Six mains-fed UV tubes ride in a drawer under a glass plate. This is the drawer's body. x is from the centre line, y from the cabinet's front, z from the bench, drawer shut.
- Slides at x = ±174, M4 screws at y = 70 and 220, z = 81.
- Door sill at z = 31 below; bulkhead at y = 290 behind.
- A lamp pan, 312 x 218, is lowered in. Underside z = 63, centre y = 137, on M4 posts at x = ±130, y = 34 and 240.
- The lid rests at z = 112, with M3 side screws at y = 40 and 180, z = 104.
- Rear: 40 mm fan at x = -128, z = 68; 17 mm cable bush at x = -85, z = 49; M4 stud for the cable's clip at x = -35, z = 52. A steel hood, welded on outside, covers fan and bush down to z = 40.
- Front: snap-in handle, cut-out 99 x 23, at z = 61.
- Cooling air comes from below. Lamps must not shine straight out.
- An earth point is needed.
- 30 N on a front corner of the lid adds 43 N to the load on one front slide screw.
- 250 a year.

Lamps, slides, fan and lid all hang on this box, and it has to contain UV. It is a tray of 1.2 mm DC01 steel, 348 x 254 x 79 mm, laser cut and folded from a flat sheet. The corners are welded tight, because open ones would leak light, and the box is then powder coated.

The side walls turn in by 10 mm at the top. This stiffens the walls that the slides are screwed to and gives the lid a seat. It still leaves 328 mm between the flanges for the 312 mm pan.

Air enters through 15 floor slots near the front and leaves by the fan at the back, so it crosses the box from front to back. The slots open 15 x 137 = about 2,060 mm², twice the fan's 36 mm outlet. They lie under the pan, which screens them from the tubes. The outlet straddles the pan's level and draws from both sides of it. Above the pan it faces the tubes, so it needs the hood outside against their light.

Holes of 7.1 mm take pressed-in posts for the pan; a 4 mm hole takes the earth stud, on a 14 mm pad masked from the powder so that its toothed washer meets bare steel.

The model, in FreeCAD:

```python
"""Light box. The origin is the middle of its underside: x = 0, y = 133, z = 33 in the brief."""

import FreeCAD as App
import Part
from FreeCAD import Vector
from math import atan2, cos, degrees, radians, sin, tan

sheet = 1.2
clinch3 = 4.2
standoff4 = 7.1
clear3 = 3.4
clear4 = 4.5
large_bush = 17
handle_hole = (99, 18, 3.5)
box_half, box_front, box_back, box_bottom, box_top = 174, 6, 260, 33, 112
box_y = (box_front + box_back) / 2
pull_z = 61
pull_lip = 5
axis_y = 137
pan_posts = [(x, y) for x in (-130, 130) for y in (-103, 103)]
lid_screws, lid_screw_z = (40, 180), 104  # in the sides, where they come out with the drawer
box_fan = (40, 10, 32, clear3)
fan_at = (-128, 68)
box_cable_at, box_clip_at, box_earth_at = (-85, 49), (-35, 52), (-55, 112)
slide_y = 145
slide_z = 81
runner_holes = (-75, 75)

XY = App.Rotation()
XZ = App.Rotation(Vector(1, 0, 0), 90)  # normal -y
YZ = App.Rotation(Vector(1, 1, 1), 120)  # normal +x


def placed(shape, plane, offset=0):
    """A shape drawn on XY, moved to a plane at an offset along its normal."""
    return shape.transformed(App.Placement(plane.multVec(Vector(0, 0, offset)), plane).toMatrix())


def turned(radius, angle):
    return radius * cos(radians(angle)), radius * sin(radians(angle))


def rounded(corners):
    """A polygon of (x, y, corner radius)."""
    points = [Vector(x, y, 0) for x, y, r in corners]
    starts, ends, arcs = [], [], []
    for i, (x, y, r) in enumerate(corners):
        p = points[i]
        if not r:
            starts.append(p)
            ends.append(p)
            arcs.append([])
            continue
        u = (points[i - 1] - p).normalize()
        v = (points[(i + 1) % len(points)] - p).normalize()
        half = u.getAngle(v) / 2
        middle = p + (u + v).normalize() * (r / sin(half) - r)
        starts.append(p + u * (r / tan(half)))
        ends.append(p + v * (r / tan(half)))
        arcs.append([Part.Arc(starts[-1], middle, ends[-1]).toShape()])
    edges = []
    for arc, a, b in zip(arcs, ends, starts[1:] + starts[:1]):
        edges += arc + [Part.LineSegment(a, b).toShape()]
    return Part.Face(Part.Wire(edges))


def folded(t, *points):
    """The section of bent sheet that lies left of a run of (x, y); inside radius t."""
    heads = [atan2(b[1] - a[1], b[0] - a[0]) for a, b in zip(points, points[1:])]
    near, far = [], []
    for (x, y), a, b in zip(points, heads[:1] + heads, heads + heads[-1:]):
        turn = atan2(sin(b - a), cos(b - a))
        dx, dy = turned(t / cos(turn / 2), degrees(a + turn / 2) + 90)
        near.append((x, y, turn and t + t * (turn > 0)))
        far.append((x + dx, y + dy, turn and t + t * (turn < 0)))
    return rounded(near + far[::-1])


def slot(length, width, x, y):
    a, r = (length - width) / 2, width / 2
    return Part.Face(Part.Wire([
        Part.LineSegment(Vector(x - a, y - r, 0), Vector(x + a, y - r, 0)).toShape(),
        Part.Arc(Vector(x + a, y - r, 0), Vector(x + a + r, y, 0), Vector(x + a, y + r, 0)).toShape(),
        Part.LineSegment(Vector(x + a, y + r, 0), Vector(x - a, y + r, 0)).toShape(),
        Part.Arc(Vector(x - a, y + r, 0), Vector(x - a - r, y, 0), Vector(x - a, y - r, 0)).toShape(),
    ]))


def pierce(plane, offset, d, places):
    """Holes through the wall that lies on a plane."""
    return [placed(Part.makeCylinder(d / 2, 4, Vector(x, y, -2)), plane, offset) for x, y in places]


def block(length, width, z0, z1, places):
    return [Part.makeBox(length, width, z1 - z0, Vector(x - length / 2, y - width / 2, z0)) for x, y in places]


def fan_holes(fan):
    return [(x * fan[2] / 2, y * fan[2] / 2) for x in (-1, 1) for y in (-1, 1)]


def tray(t, x, y, high, turn_in):
    """Four walls folded up from a floor, the side walls turned in at the top."""
    side = [(x, 0), (x, high), (x - turn_in, high)]
    top = high - 3 * t
    sides = folded(t, *[(-a, b) for a, b in reversed(side)], *side)
    ends = folded(t, (-y, high), (-y, 0), (y, 0), (y, high))
    part = placed(sides.extrude(Vector(0, 0, 2 * (y - 2 * t))), XZ, -(y - 2 * t))
    part = part.fuse(placed(ends.extrude(Vector(0, 0, 2 * (x - 2 * t))), YZ, -(x - 2 * t)))
    # The corners close to 0.2 and are TIG welded tight; their beads are not drawn
    walls = block(2 * x, t, 3 * t, top, [(0, s * (y - t / 2)) for s in (-1, 1)])
    walls += block(t, 2 * (y - t - 0.2), 3 * t, top, [(s * (x - t / 2), 0) for s in (-1, 1)])
    return part.fuse(walls).removeSplitter()


def on_wall(x, z):
    return x, z - box_bottom


reach = box_back - box_y
box = tray(sheet, box_half, reach, box_top - box_bottom, 10)

cuts = pierce(XY, 0, standoff4, [(x, y + axis_y - box_y) for x, y in pan_posts])
cuts += pierce(XY, 0, 4, [box_earth_at])
for x in (-box_half, box_half):
    cuts += pierce(YZ, x, clear4, [on_wall(slide_y - box_y + y, slide_z) for y in runner_holes])
    cuts += pierce(YZ, x, clinch3, [on_wall(y - box_y, lid_screw_z) for y in lid_screws])
cuts += pierce(XZ, -reach, large_bush, [on_wall(*box_cable_at)])
cuts += pierce(XZ, -reach, 4, [on_wall(*box_clip_at)])

# fan outlet
fan_x, fan_z = on_wall(*fan_at)
cuts += pierce(XZ, -reach, clinch3, [(fan_x + x, fan_z + z) for x, z in fan_holes(box_fan)])
cuts += pierce(XZ, -reach, 2 * 18, [(fan_x, fan_z)])

# air inlets
for x in (-100, -50, 0, 50, 100):
    for y in (-98, -90, -82):
        cuts.append(placed(slot(40, 3.5, x, y).extrude(Vector(0, 0, 4)), XY, -2))

# pull
length, width, radius = handle_hole[0], handle_hole[1] + pull_lip, handle_hole[2]
pull_x, pull_y = on_wall(0, pull_z)
pocket = rounded([
    (pull_x + sx * length / 2, pull_y + sy * width / 2, radius)
    for sx, sy in ((-1, -1), (1, -1), (1, 1), (-1, 1))
])
cuts.append(placed(pocket.extrude(Vector(0, 0, 4)), XZ, reach - 2))

result = box.cut(cuts).removeSplitter()
Part.show(result)
```
